- Carries the guard over a mower's blades from the cup that holds the blade motor, and clamps the lower lip of a rubber bellows to that cup.
- Datum: spindle axis, at the guard's top face.
- Guard: four 4.2 mm thread-forming screws come up through it, at ±76 mm across and 74 mm ahead, and at ±73 mm across and 102 mm behind. It has a 70 mm hole in its middle.
- Cup: its rim, 65 to 70 mm across, is 8 mm above the datum. Four 3.5 mm screws enter it from below at 29 mm radius: one straight ahead of the spindle, one behind and one to each side.
- Lip: 1.5 mm thick, under the rim, with a 6.4 mm hole at each of those screws. It wants a squeeze of a fifth.
- The bellows spreads to 54 mm radius from 6.7 mm height upward.
- A 16 mm hub neck turns in the middle.
- Load: 21 N upward at one guard screw, when a hump lifts the deck.
- Wet clippings. 10,000 a year.

Four distant screws and a small rim suggest a spider: a disc 86 mm across and 3 mm thick, with four arms 20 mm wide. A full plate would add weight where nothing is fastened.

The longest arm reaches 82 mm beyond the disc. If it alone takes the load, the moment is 21 × 82 = 1,700 N·mm. A rib along the arm makes it about 2.5 times as stiff as the bare strip, and the stress is about 65 MPa. Moist PA6-GF30 breaks near 100 MPa.

Four collars of 6.2 mm pass through the lip and meet the cup, so the screws clamp plastic on plastic. A raised ring under the rim stops 1.2 mm short of it and squeezes the lip from 1.5 mm. The guard's screws enter bosses 14 mm high, outside the bellows. A 36 mm hole clears the hub's neck. Everything rises from one flat face, so a two-plate mould forms it.

The part in build123d (millimetres):

```python
"""Deck plate."""

import math
from functools import cache
from build123d import *

SIDES = (1, -1)
WALL = 3  # thickness of the disc and the arms
DRAFT = 1


def polar(radius, degrees, about=(0, 0)):
    return about[0] + radius * math.cos(math.radians(degrees)), about[1] + radius * math.sin(math.radians(degrees))


DISC_Y = 338
DECK_Z = (60, 93)
DECK_SCREWS = [(76, 264), (73, 440)]
CUP_R = 35
CUP_Z = (101, 258)
CUP_SCREW_R = 29
WELL_R = 43
LIP_COLLAR = 6.2
LIP_GAP = 1.2


def rounded(corners):
    """A face from corners (u, v) or (u, v, radius)."""
    with BuildSketch(mode=Mode.PRIVATE) as sketch:
        with BuildLine():
            FilletPolyline(*[c[:2] for c in corners], radius=[c[2] if len(c) > 2 else 0 for c in corners], close=True)
        make_face()
    face = sketch.sketch.face()
    return face if face.normal_at().Z > 0 else -face


def peg(d, at, z0, z1, draft=0.0):
    """An upright round of diameter d at z0 that narrows toward z1 by its draft."""
    plane, d1 = Plane((*at[:2], z0), z_dir=(0, 0, z1 - z0)), d - 2 * abs(z1 - z0) * math.tan(math.radians(draft))
    return Solid.make_cone(d / 2, d1 / 2, abs(z1 - z0), plane) if draft else Solid.make_cylinder(d / 2, abs(z1 - z0), plane)


def pilot(d, at, z0, z1):
    """The cored hole for a thread-forming screw that enters at z0."""
    return peg(d + 0.1, at, z0, z1, 0.5)


def pairs(points):
    """Each place on the left, and its twin on the right."""
    return [(s * p[0], *p[1:]) for p in points for s in SIDES if p[0] or s > 0]


def shifted(before, here, after, by):
    """The corner of a line that runs that far to the left of the one through these three."""
    a, b = (Vector(0, 0, 1).cross(Vector(q[0] - p[0], q[1] - p[1])).normalized() for p, q in ((before, here), (here, after)))
    place, radius = Vector(*here[:2]) + (a + b) * by / (1 + a.dot(b)), here[2] if len(here) > 2 else 0
    return place.X, place.Y, radius and max(radius - math.copysign(1, a.cross(b).Z) * by, 0.5)


def inset(corners, by):
    """The corners of an outline that lies that far inside an anticlockwise one."""
    return [shifted(*three, by) for three in zip([corners[-1], *corners], corners, [*corners[1:], corners[0]])]


def stacked(levels, plane=Plane.XY):
    """A solid that runs straight from outline to outline; each level is (height, corners)."""
    return Solid.make_loft([plane.offset(z) * rounded(corners).outer_wire() for z, corners in levels], ruled=True)


def drafted(corners, z0, z1, draft=DRAFT, plane=Plane.XY):
    """A prism with that outline at z0, which narrows toward z1 by its draft."""
    return stacked([(z0, corners), (z1, inset(corners, abs(z1 - z0) * math.tan(math.radians(draft))))], plane)


def rib(start, end, z0, z1, thick=2.2, draft=0.6, plane=Plane.XY):
    """A rib from start to end in plan, that thick at its root z0."""
    a, b = Vector(*start), Vector(*end)
    side = Vector(0, 0, 1).cross(b - a).normalized() * thick / 2
    return drafted([(p.X, p.Y) for p in (a - side, b - side, b + side, a + side)], z0, z1, draft, plane)


def turned(profile, plane=Plane.XY):
    """A body of revolution from corners (radius, height) about the plane's normal."""
    return plane * Solid.revolve(Plane.XZ * rounded(profile), 360, Axis.Z)


def spaced(count, radius, start=0, about=(0, 0)):
    return [polar(radius, start + k * 360 / count, about) for k in range(count)]


def deck_screws():
    return [(x, y - DISC_Y) for x, y in pairs(DECK_SCREWS)]


@cache
def make_deck_plate():
    """The spider between the motor cup and the guard; it also clamps the bellows' lower lip, which its collars pierce.
    It is drawn about the spindle, with y rearward; the datum, the guard's top face, lies at z = 93."""
    z0, z1 = DECK_Z[1], CUP_Z[0]
    with BuildPart() as plate:
        add([peg(2 * WELL_R, (0, 0), z0, z0 + WALL, 2), *(rib((0, 0), p, z0, z0 + WALL, 20, 2) for p in deck_screws()),
             *(peg(20, p, z0, z0 + WALL, 2) for p in deck_screws())])
        add([peg(8.4, p, z0 + 1, z0 + 14, 1) for p in deck_screws()] + [peg(8.6, p, z0 + 1, z1 - LIP_GAP, 1) for p in spaced(4, CUP_SCREW_R)])
        add([peg(LIP_COLLAR, p, z1 - 2, z1, 2) for p in spaced(4, CUP_SCREW_R)])
        add([rib(tuple(Vector(*p).normalized() * (CUP_R + 1))[:2], p, z0 + 2, z1 - 2, 2.6) for p in deck_screws()])
        add(turned([(CUP_R - 2.8, z0 + 1), (CUP_R + 1.5, z0 + 1), (CUP_R + 1.3, z1 - LIP_GAP), (CUP_R - 2.6, z1 - LIP_GAP)]))
        add([peg(36, (0, 0), z0, z1), *(pilot(3.3, p, z0, z0 + 12) for p in deck_screws()), *(peg(3.9, p, z0, z1) for p in spaced(4, CUP_SCREW_R))], mode=Mode.SUBTRACT)
    return plate.part


result = make_deck_plate()
```
